Each half of a drone's tailplane ends in an open metal skin, 0.4 mm thick, which this part closes and protects from knocks on the ground. The section is symmetrical, 178 mm in chord and 16.8 mm thick; at the skin's end a wooden spar begins 123.5 mm behind the leading edge, the skin stops at that spar's rear face, and an elevator that swings 20 degrees each way ends 2 mm short of the skin's outer end. One part should fit both left and right halves, it flies outdoors at up to 30 m/s, and 48 are made in a year.

A cap with a curved outline and a thin spigot is awkward to form from sheet, so I print it in PA12 powder. It extends the tailplane by 15 mm and its outer edge is rounded by 1.8 mm.

A spigot 10 mm long goes inside the skin, with 0.1 mm for glue and a wall of 1.2 mm. It stops just ahead of the wooden spar. Behind that, the cap keeps the full chord, so it also covers the elevator's end, and the 2 mm gap stays open for the swing.

The front part is hollow, with walls of 1.9 mm and an end of 2 mm. The hollow is open toward the skin, so loose powder falls out before gluing. The thin wedge behind the spar is left solid. Since everything is symmetrical about the chord, the same part turned over fits the other side.

The part in CadQuery (millimetres):

```python
"""Tailplane tip, drawn for the left half. X points forward from 35 mm behind the leading edge, Y outward along the span; the skin ends at Y = 610."""

import math
import cadquery as cq

BOND = 0.1  # bond line
SKIN, EDGE = 0.4, 0.5  # sheet, and half the trailing edge
HINGE_GAP = 2.5
REAR_SPAR_W = 9
TAIL_SIDE = ((2.5, 55, 1), (12, 74, 1), (70, 84, 1), (250, 90, 20))
TAIL_FOIL = dict(front=35, back=-143, upper=TAIL_SIDE, upper_r=700, lower=TAIL_SIDE, lower_r=700)
TAIL_SKIN = (66, 610)
TAIL_TIP = 625
ELEVATOR_X = -100


def sin(angle):
    return math.sin(math.radians(angle))


def cos(angle):
    return math.cos(math.radians(angle))


def foil_arcs(foil, upper):
    """One side of a section from the nose: (centre x, centre height, radius, from angle, to angle) of each arc."""
    x, h, start, arcs = foil["front"], 0, 0, []
    for radius, end, flat in foil["upper" if upper else "lower"]:
        cx, ch = x - radius * cos(start), h - radius * sin(start)
        arcs.append((cx, ch, radius, start, end))
        x, h, start = cx + radius * cos(end) - flat * sin(end), ch + radius * sin(end) + flat * cos(end), end
    radius = foil["upper_r" if upper else "lower_r"]
    run, rise = foil["back"] - x, EDGE - (h - radius)
    end = math.degrees(math.atan2(rise, run) - math.acos(radius / math.hypot(run, rise)))
    return arcs + [(x, h - radius, radius, start, end)]


def foil_side(foil, upper, inset, back):
    """The three points of each inset arc from the nose, and the end of the straight behind them if the section reaches it."""
    way, arcs, tail = 1 if upper else -1, [], []
    for cx, ch, radius, start, end in foil_arcs(foil, upper):
        r = radius - inset
        end = min(end, math.degrees(math.acos(max((back - cx) / r, -1))))
        arcs.append([(cx + r * cos(t), way * (ch + r * sin(t))) for t in (start, (start + end) / 2, end)])
    if arcs[-1][2][0] > back + 1e-6:
        tail = [(back, way * (ch + (r - (back - cx) * cos(end)) / sin(end)))]
    return arcs, tail


def foil_section(foil, y, inset, back):
    """The outline of the section at y, inset all round and cut square at the back."""
    upper, upper_tail = foil_side(foil, True, inset, back)
    lower, lower_tail = foil_side(foil, False, inset, back)
    start, middle, end = upper[0]
    outline = cq.Workplane("XZ", origin=(0, y, 0)).moveTo(*start).threePointArc(middle, end)
    for start, middle, end in upper[1:]:
        outline = outline.lineTo(*start).threePointArc(middle, end)
    for point in upper_tail + lower_tail:
        outline = outline.lineTo(*point)
    for i, (start, middle, end) in enumerate(reversed(lower)):
        if i or not lower_tail or lower_tail[0] != end:
            outline = outline.lineTo(*end)
        outline = outline.threePointArc(middle, start)
    return outline.close()


def span_of(foil, inset, back, y):
    """A section drawn out along the span."""
    return foil_section(foil, y[0], inset, back).extrude(y[0] - y[1])


OUTER_RIB_INSET = SKIN + BOND
TAIL_CUT_X = ELEVATOR_X + HINGE_GAP


def tip_cap(foil, start, end, radius, spigot_back):
    """A rounded end for a skin, with a spigot that is bonded inside it."""
    back = foil["back"]
    sections = [
        foil_section(foil, y, inset, back + 6 * inset + 0.5 + inset * inset).val()
        for y, inset in ((start, 0), (end - radius, 0), (end - radius * 0.5, radius * 0.14), (end - radius * 0.14, radius * 0.5), (end, radius))
    ]
    return (
        cq.Workplane(obj=cq.Solid.makeLoft(sections, True))
        .union(span_of(foil, OUTER_RIB_INSET, spigot_back, (start - 10, start)))
        .cut(span_of(foil, OUTER_RIB_INSET + 1.2, spigot_back + 2, (start - 11, start + 1)))
    )


def make_tail_tip():
    """One piece for both sides, turned over for the right one."""
    tip = tip_cap(TAIL_FOIL, TAIL_SKIN[1], TAIL_TIP, 1.8, TAIL_CUT_X + REAR_SPAR_W + BOND)
    return tip.cut(span_of(TAIL_FOIL, 1.9, -86, (TAIL_SKIN[1], TAIL_TIP - 2)))


result = make_tail_tip()
```
